A 31 kg spraying helicopter lands on two of these, one on each side, on tracks and stubble. Positions are along the machine from the middle between its legs, forward positive.

- Two leg fittings with 16.1 mm bores, 20 long, slide over it at −134 and +134. Each is pinned from below by an M4 screw that goes right through.
- Two rubber stops for a 16 mm tube, 26 long and 26 across, sit at −164 and +158 and carry the machine on the ground.
- Landing at 3 g puts 226 N on each stop.
- The front must rise by at least 30 so that it slides over stubble. Both ends take push-in plugs for a 16 × 1 tube.
- Mud, spray and knocks.
- 400 a year.

Fittings, stops and plugs all suit a 16 × 1 tube, so the skid is one length of it in 6061-T6, bent once and drilled in a jig.

It starts at −187, just behind the rear stop, and stays straight to +172, 1 mm past the front stop. Then it turns up by 29 degrees and runs on for 46 mm, which lifts the axis at the tip by 35. The bend has a 100 mm radius. Its outer side stretches by 8 / 100 = 8 %, which hardened 6061 stands cold, so no heat treatment follows.

The 4.5 mm holes for the pins go through the top and bottom walls, where bending is highest. The rear stop lies 30 mm from its pin: 226 N × 30 on the 103 mm³ that remain there gives 66 MPa, about a quarter of the yield strength. That leaves room for a landing on one skid.

CAD program (CadQuery, mm):

```python
"""Skid."""

import math
import cadquery as cq


def sin(degrees):
    return math.sin(math.radians(degrees))


def cos(degrees):
    return math.cos(math.radians(degrees))


TUBE, TUBE_WALL = 16, 1  # landing frame and spray pipes
LEG_X = 134
CLEAR = {3: 3.4, 4: 4.5, 5: 5.5, 6: 6.6, 8: 9}
SIDES = (-1, 1)  # rear, front


def bent_tube(path, start, d, wall):
    return cq.Workplane("YZ", origin=start).circle(d / 2).circle(d / 2 - wall).sweep(path)


SKID_REAR, SKID_BEND_X, SKID_BEND, SKID_TURN, SKID_TIP = -187, 172, 100, 29, 46


def across(size, points):
    """Clearance holes through both walls of a landing tube."""
    return (
        cq.Workplane("XY")
        .workplane(offset=-(TUBE / 2 + 2))
        .pushPoints(points)
        .circle(CLEAR[size] / 2)
        .extrude(TUBE + 4)
    )


path = (
    cq.Workplane("XZ")
    .moveTo(SKID_REAR, 0)
    .lineTo(SKID_BEND_X, 0)
    .tangentArcPoint(
        (SKID_BEND_X + SKID_BEND * sin(SKID_TURN), SKID_BEND * (1 - cos(SKID_TURN))),
        relative=False,
    )
    .polarLine(SKID_TIP, SKID_TURN)
)
skid = bent_tube(path, (SKID_REAR, 0, 0), TUBE, TUBE_WALL)
skid = skid.cut(across(4, [(s * LEG_X, 0) for s in SIDES]))

result = skid
```
